- Purpose: the vertical post on which a two-wheel drive bogie swivels ±90° and rocks ±3°. The bogie's cables rise through it.
- Datum: floor and swivel axis; x is the driving direction.
- Rock axis along x, 46 mm up: two flanged bushes, 22 mm outside with 3 mm flanges, between bogie plates 50.6 mm apart.
- A 20 mm axle crosses along y, 75 mm up, and rocks with the bogie. The post must limit the rocking.
- Two bearings 40 × 68 × 15 from 120 and 143 mm up; then an 8 mm high gear with a 5 mm key, and an M40 × 1.5 locknut 9 mm high.
- A 10 mm stop pin points along +x, 110 mm up. A fixed skirt, 68 mm inside, runs nearly half round the post there.
- Cables: two of 7.5 mm and two of 4.5 mm, entering from both wheel sides.
- Load: 345 N along x, acting at the floor under the wheels. 400 a year.

Cables and bearings size this post, not strength. Even at the shoulder under the lower bearing, 345 N × 120 mm / 5,300 mm³ gives only about 8 MPa.

I turn it from C45: 50 mm thick below, with a shoulder at 120 mm, then 40 mm for bearings, gear and nut. A 25 mm bore runs down from the top and leaves room for a plastic liner. It meets a milled slot, 22 mm wide, that goes right through along y. The axle crosses low in this slot, and the cables enter above it.

The slot's floor lies at 63.7 mm. At 3° of rock the axle touches it at the post's edge, so no separate stop is needed. Flats 44 mm apart at the foot leave the bush flanges 0.3 mm from each bogie plate.

The keyseat is 3 mm deep, which leaves 4.5 mm of wall to the bore. The cross holes are reamed for press fits. All edges are tumbled round to protect the cables.

CAD program (CadQuery, mm):

```python
"""Swivel post."""

import math
import cadquery as cq

WHEEL_D = 150
AXLE_Z = WHEEL_D / 2
AXLE_D = 20
SWIVEL_BEARING = (40, 68, 15)
KEY_W = 5
ROCK_Z = 46
ROCK_BUSH = 22
ROCK_FLAT = 22
ROCK = 3
POST_D, POST_Z0, POST_SHOULDER, POST_Z1, POST_BORE = 50, 30, 120, 177, 25
WAY_W, WAY_Z1, FLAT_Z = 22, 112, 62
WAY_Z0 = ROCK_Z + (AXLE_Z - AXLE_D / 2 - ROCK_Z) / math.cos(math.radians(ROCK)) - POST_D / 2 * math.tan(math.radians(ROCK))
STOP_Z = 110
STOP_HOLE = 9.98
BEARING_GAP = 8
UPPER_BEARING_Z = POST_SHOULDER + SWIVEL_BEARING[2] + BEARING_GAP
ANGLE_W = 6
ANGLE_HUB = 2
ANGLE_Z = UPPER_BEARING_Z + SWIVEL_BEARING[2] + ANGLE_HUB

NUT_Z = ANGLE_Z + ANGLE_W
KEY_Z, KEY_L, KEY_SEAT = NUT_Z - 7, 7, 3
FLAT_CUTTER = 15.875
SWIVEL_POST = [
    (0, POST_Z0),
    (POST_D / 2 - 1, POST_Z0),
    (POST_D / 2, POST_Z0 + 1),
    (POST_D / 2, POST_SHOULDER - 0.5),
    (POST_D / 2 - 0.5, POST_SHOULDER),
    (SWIVEL_BEARING[0] / 2, POST_SHOULDER),
    (SWIVEL_BEARING[0] / 2, POST_Z1 - 1),
    (SWIVEL_BEARING[0] / 2 - 1, POST_Z1),
    (POST_BORE / 2 + 2, POST_Z1),
    (POST_BORE / 2, POST_Z1 - 2),
    (POST_BORE / 2, WAY_Z1 - 16),
    (0, WAY_Z1 - 16),
]

post = cq.Workplane("XZ").polyline(SWIVEL_POST).close().revolve(360, (0, 0, 0), (0, 1, 0))

# way for axle and cables; its floor stops the rocking
way = (
    cq.Workplane("XZ")
    .center(0, (WAY_Z0 + WAY_Z1) / 2)
    .slot2D(WAY_Z1 - WAY_Z0, WAY_W, 90)
    .extrude(POST_D, both=True)
)
flats = (
    cq.Workplane("XZ")
    .pushPoints([(s * (ROCK_FLAT + FLAT_CUTTER / 2), (FLAT_Z + POST_Z0) / 2 - 5) for s in (-1, 1)])
    .slot2D(FLAT_Z - POST_Z0 + 10 + FLAT_CUTTER, FLAT_CUTTER, 90)
    .extrude(POST_D, both=True)
)
key_seat = (
    cq.Workplane("XZ", origin=(0, SWIVEL_BEARING[0] / 2 - KEY_SEAT, KEY_Z + KEY_L / 2))
    .slot2D(KEY_L + KEY_W, KEY_W, 90)
    .extrude(-2 * KEY_SEAT)
)
rock_hole = cq.Workplane("YZ", origin=(0, 0, ROCK_Z)).circle(ROCK_BUSH / 2).extrude(POST_D, both=True)
stop_hole = cq.Workplane("YZ", origin=(0, 0, STOP_Z)).circle(STOP_HOLE / 2).extrude(POST_D)

result = post.cut(way).cut(flats).cut(key_seat).cut(rock_hole).cut(stop_hole)
```
